Carries a welding robot's wire feeder on top of its elbow housing. The housing's roof slopes at 24°, the feeder must sit at 14°. Lengths count from the line where both planes cross, taken at the plate's top, widths from the arm's middle.

- Roof: M6 threads 32 and 120 behind the line, at −26 and +32 across.
- Feeder stand: feet from 165 to 277 ahead, −76 to +106 across; M6 screws at 179 and 263 ahead, −67 and +97 across.
- Cable guide: one M6 screw 304 behind, at +10.
- Feeder's leads: they run down at −84 across, some 140 ahead.
- About 6 kg sits some 200 ahead and shakes with every move of the arm.
- An upright rib, 5 thick and 24 deep, will be welded underneath at +64 to +69.
- Spatter, dust. 400 a year.

One plate with one bend links both slopes. I cut it by laser from 5 mm 5052-H32, an aluminium that bends and welds well, and fold it by 10° on a 25 mm inside radius.

Its thickness alone would not do. Ahead of the front screws the plate is 156 wide, and 59 N on a 235 mm lever would let it sag by over 2 mm and shake. With the welded rib the section is about 18 times as stiff, so the plate can stay at 5 mm.

It reaches 312 ahead and 326 behind, and is 186 wide at the front, 2 beyond the stand's feet on either side. Behind the roof screws it only holds the cable guide, so the tail narrows to 100. On the far side the width grows gradually, from 40 to 130 ahead. All M6 holes are 6.6. A slot of 10 by 28, from 133 to 143 ahead, takes a strap that ties the feeder's leads to the plate's edge. Edges are broken by hand, because cables pass close by.

The model, in CadQuery:

```python
"""Feeder plate, as it lies on the elbow housing: x runs level and ahead, y across, z up. The line from which lengths count is at x = 0, z = 196."""

import math
import cadquery as cq


def sloped(origin, slope):
    """A plane that rises ahead at a slope in degrees."""
    a = math.radians(slope)
    return cq.Plane(origin=origin, xDir=(math.cos(a), 0, math.sin(a)), normal=(-math.sin(a), 0, math.cos(a)))


PLATE_BEND = (0, 0, 196)
PLATE_T = 5
PLATE_BACK_SLOPE = 24
PLATE_FRONT_SLOPE = 14
PLATE_BACK = sloped(PLATE_BEND, PLATE_BACK_SLOPE)
PLATE_FRONT = sloped(PLATE_BEND, PLATE_FRONT_SLOPE)
PLATE_NEAR, PLATE_FAR, PLATE_NOSE, PLATE_HEEL, PLATE_TAIL, PLATE_RADIUS = -78, 108, 312, -156, -326, 25
TAIL_NEAR, TAIL_FAR, PLATE_TAPER = -22, 78, (40, 130)
NOTCH_RADIUS = 6
HOLE_D = 6.6
RING_HOLE = [(-304, 10)]
STAND_X = (165, 277)
STAND_Y = (-54, 84)
STAND_HOLES = [(x, y) for x in (STAND_X[0] + 14, STAND_X[1] - 14) for y in (STAND_Y[0] - 13, STAND_Y[1] + 13)]
PLATE_HOLES = [(x, y) for x in (-120, -32) for y in (-26, 32)]
PLATE_KINK = PLATE_BACK_SLOPE - PLATE_FRONT_SLOPE


def crease(depth):
    """The corner of the plate's bend at a depth under its top."""
    return depth * math.tan(math.radians(PLATE_KINK) / 2), -depth


section = [(PLATE_BACK, PLATE_TAIL, 0), (PLATE_BACK, 0, 0), (PLATE_FRONT, PLATE_NOSE, 0),
           (PLATE_FRONT, PLATE_NOSE, -PLATE_T), (PLATE_FRONT, *crease(PLATE_T)), (PLATE_BACK, PLATE_TAIL, -PLATE_T)]
points = [(p.x, p.z) for p in (face.toWorldCoords((x, 0, z)) for face, x, z in section)]
middle = (PLATE_NEAR + PLATE_FAR) / 2
top_bend = (points[1][0], middle, points[1][1])
under_bend = (points[4][0], middle, points[4][1])

plate = (
    cq.Workplane("XZ", origin=(0, PLATE_FAR, 0))
    .polyline(points)
    .close()
    .extrude(PLATE_FAR - PLATE_NEAR)
    .edges(cq.selectors.NearestToPointSelector(top_bend))
    .fillet(PLATE_RADIUS + PLATE_T)
    .edges(cq.selectors.NearestToPointSelector(under_bend))
    .fillet(PLATE_RADIUS)
)

notch = (
    cq.Workplane(PLATE_BACK)
    .moveTo(PLATE_TAIL - 5, PLATE_NEAR - 5)
    .lineTo(PLATE_HEEL, PLATE_NEAR - 5)
    .lineTo(PLATE_HEEL, TAIL_NEAR - NOTCH_RADIUS)
    .tangentArcPoint((-NOTCH_RADIUS, NOTCH_RADIUS))
    .lineTo(PLATE_TAIL - 5, TAIL_NEAR)
    .close()
    .extrude(2 * PLATE_T, both=True)
)

strip = (
    cq.Workplane(PLATE_FRONT)
    .polyline([(PLATE_TAIL - 5, TAIL_FAR), (PLATE_TAPER[0], TAIL_FAR), (PLATE_TAPER[1], PLATE_FAR), (PLATE_TAIL - 5, PLATE_FAR + 5)])
    .close()
    .extrude(80, both=True)
)

slot = (
    cq.Workplane(PLATE_FRONT)
    .center(138, -35)
    .placeSketch(cq.Sketch().rect(10, 28).vertices().fillet(4.9))
    .extrude(PLATE_T, both=True)
)

back_holes = cq.Workplane(PLATE_BACK).pushPoints(PLATE_HOLES + RING_HOLE).circle(HOLE_D / 2).extrude(2 * PLATE_T, both=True)
front_holes = cq.Workplane(PLATE_FRONT).pushPoints(STAND_HOLES).circle(HOLE_D / 2).extrude(2 * PLATE_T, both=True)

result = plate.cut(notch).cut(strip).cut(slot).cut(back_holes).cut(front_holes)
```
